- Closes the charge socket on top of a pool robot and must not get lost when it is open.
- Datum: the socket's axis, and the panel's surface round it as height 0.
- Socket: a flange 23 mm across up to height 2, then a collar 18 mm across up to height 9.
- Tether point: a 4 mm hole, 38 mm from the axis, in a 2.5 mm wall whose top is at height 4.2.
- Opened and shut by wet fingers at every charge.
- Chlorinated water down to 4 m, full sun, 5 to 40 °C.
- 30,000 are needed each year.

The cap has to stretch, seal and bend at every charge, in sun and chlorine, so cap, strap and peg are one piece of pressed silicone.

A skirt with a bore of 17.2 mm grips the 18 mm collar by 0.8 mm on the diameter and reaches down to the flange. The cap's underside clears the collar's top by 1 mm, so the skirt can seat fully. The disc is 27 mm across and overhangs the skirt by 2.5 mm, which gives a fingernail an edge about 10 mm above the panel.

A strap 9 mm wide leads to the tether hole. Its 3.9 mm peg widens to a barb of 5.2 mm just under the wall, then tapers to 2.6 mm so that it can be pushed through from above.

The model, in FreeCAD:

```python
"""Charge cap, drawn where it sits on the robot: the socket's axis stands at x = 0, y = 49, and the panel's surface round it lies at z = 208."""

import math
import FreeCAD as App
import Part
from FreeCAD import Vector

WALL = 2.5
TOP_Z = 214.5
CROWN_R = 1650
DISH_Z = 208
SOCKET_Y, CAP_D, CAP_Z, TETHER_Y = 49, 27, 220.5, 87


def outline(corners):
    """A closed wire through corners (x, y, radius)."""
    points, runs = [Vector(x, y, 0) for x, y, _ in corners], []
    for k, (point, (_, _, radius)) in enumerate(zip(points, corners)):
        if not radius:
            runs.append((point, point, point))
            continue
        back, on = (points[k - 1] - point).normalize(), (points[(k + 1) % len(points)] - point).normalize()
        half = back.getAngle(on) / 2
        reach = radius / math.tan(half)
        middle = (back + on).normalize() * (radius / math.sin(half) - radius)
        runs.append((point + back * reach, point + middle, point + on * reach))
    edges = []
    for run, after, (_, _, radius) in zip(runs, runs[1:] + runs[:1], corners):
        if radius:
            edges.append(Part.Arc(*run).toShape())
        edges.append(Part.LineSegment(run[2], after[0]).toShape())
    return Part.Wire(edges)


def turned(section, y):
    """A section of points (radius, height) or (radius, height, corner radius), revolved about the upright axis at y."""
    face = Part.Face(outline([(*p, 0)[:3] for p in section]))
    face.Placement = App.Placement(Vector(0, y, 0), App.Rotation(Vector(1, 0, 0), 90))
    return face.revolve(Vector(0, y, 0), Vector(0, 0, 1), 360)


def crown_z(y):
    return TOP_Z - y * y / (2 * CROWN_R)


def make_charge_cap():
    seat, land = DISH_Z + 2, crown_z(TETHER_Y)
    cap = turned([(0, CAP_Z), (CAP_D / 2, CAP_Z - 0.6, 0.6), (CAP_D / 2, CAP_Z - 2.5), (11, CAP_Z - 2.5), (11, seat), (8.6, seat), (8.6, CAP_Z - 2.5), (0, CAP_Z - 2.5)], SOCKET_Y)

    profile = Part.Face(outline([(SOCKET_Y, CAP_Z - 1, 0), (TETHER_Y - 9, CAP_Z - 1, 8), (TETHER_Y - 2.5, land + 0.1, 0), (TETHER_Y + 2.5, land + 0.1, 0), (TETHER_Y - 5, CAP_Z + 1.2, 12), (SOCKET_Y, CAP_Z + 1.2, 0)]))
    # x runs along y, and y along z
    profile.Placement = App.Placement(Vector(-4.5, 0, 0), App.Rotation(Vector(1, 1, 1), 120))
    strap = profile.extrude(Vector(9, 0, 0))
    strap_end = Part.makeCylinder(4.5, 2.2, Vector(0, SOCKET_Y, CAP_Z - 1))

    # barbed peg through the wall with the tether hole
    peg = turned([(0, land + 0.5), (1.95, land + 0.5), (1.95, land - WALL - 0.2), (2.6, land - WALL - 0.2), (1.3, land - 6), (0, land - 6)], TETHER_Y)

    return cap.fuse(strap).fuse(strap_end).fuse(peg).removeSplitter()


result = make_charge_cap()
Part.show(result)
```
